To set the backlash of a bevel gear pair, one gear's bearing must move up to 0.3 mm along its axis and then stay there; this part carries that bearing. Measured from the point where the gear axes cross, the bearing is 35 mm outside and lies from 23 to 37 mm, and the housing offers a 40 mm bore from 19 to 27 mm, a relief to 29 mm and an M42 x 1 thread from there outward. The gear pushes with up to 565 N away from the crossing and 125 N toward it, its back tapers to 31 mm across at 20.5 mm, the shaft's 21 mm collar ends at 39 mm, and a 40 mm carrier turns from 40.5 mm on. Yearly need: 1,500.

A thread alone centres poorly, so the sleeve has two zones: a plain 39.99 mm pilot that fits the housing's bore, and an M42 x 1 thread that moves it 1 mm a turn. Thread locker then holds the setting.

The larger thrust, away from the crossing, goes into a 2 mm lip with a 31 mm bore. The smaller one goes into a bore circlip in a 37 mm groove. The bearing sits 0.01 mm tight in a 34.99 mm bore.

Free-cutting steel suits a part that is nearly all turning, and pilot, bore and thread come from one chucking so that they run true to each other. A 4 mm slot, 1.2 deep, across the outer face takes a peg spanner and leaves 0.8 mm of lip there. The sleeve ends at 39 mm, 1.5 mm clear of the carrier, or 1.2 mm when screwed out by 0.3 mm.

CAD program (build123d, mm):

```python
"""Bearing seat."""

from build123d import *

EDGE, BREAK = 0.5, 0.3  # chamfers: on the outer rims of pilot and thread; at the mouth of the bearing's bore
SLIP = 0.01
GRIP = 0.01  # a bearing on its k5 journal or in its N6 bore
BEVEL_BEARING = (17, 35, 14)  # 3003, double row; it takes the driven bevel's thrust both ways, and its two tight seats close its C3 clearance to 0.01 of end play at most
WEB_BORE = 31  # the shoulder behind a bearing of 35
BORE_CLIP = (37, 1.6, 1.5, 3.4, 5.4, 2.5, 6)  # DIN 472 35 x 1.5
BEVEL_BACK = 23
BEVEL_BEARING_END = BEVEL_BACK + BEVEL_BEARING[2]
BORE_CLIP_AT = BEVEL_BACK - BORE_CLIP[2]
SEAT_D = 40
SEAT_THREAD = 42
SEAT_START, SEAT_THREAD_START, SEAT_END = 20, 30, BEVEL_BEARING_END + 2
SEAT_SLOT = (4, 1.2)  # for a peg spanner
CUT = Mode.SUBTRACT
UP = (Align.CENTER, Align.CENTER, Align.MIN)


def rod(d, z0, z1, mode=Mode.ADD):
    """A cylinder on the z axis, between two heights."""
    with Locations((0, 0, min(z0, z1))):
        Cylinder(d / 2, abs(z1 - z0), align=UP, mode=mode)


def rims(piece, *places):
    """The round edges about the z axis at each (diameter, height)."""
    return [e for e in piece.edges().filter_by(GeomType.CIRCLE) for d, z in places if abs(2 * e.radius - d) < 1e-3 and (e.arc_center - (0, 0, z)).length < 1e-3]


pilot, bore = SEAT_D - SLIP, BEVEL_BEARING[1] - GRIP
with BuildPart() as seat:
    rod(pilot, SEAT_START, SEAT_THREAD_START)
    rod(SEAT_THREAD, SEAT_THREAD_START, SEAT_END)
    Hole(WEB_BORE / 2)
    rod(bore, SEAT_START, BEVEL_BEARING_END, CUT)
    rod(BORE_CLIP[0], BORE_CLIP_AT, BORE_CLIP_AT + BORE_CLIP[1], CUT)
    chamfer(rims(seat, (pilot, SEAT_START), (SEAT_THREAD, SEAT_THREAD_START), (SEAT_THREAD, SEAT_END)), EDGE)
    chamfer(rims(seat, (bore, SEAT_START)), BREAK)
    with Locations((0, 0, SEAT_END - SEAT_SLOT[1])):
        Box(2 * SEAT_THREAD, *SEAT_SLOT, align=UP, mode=CUT)

result = seat.part
```
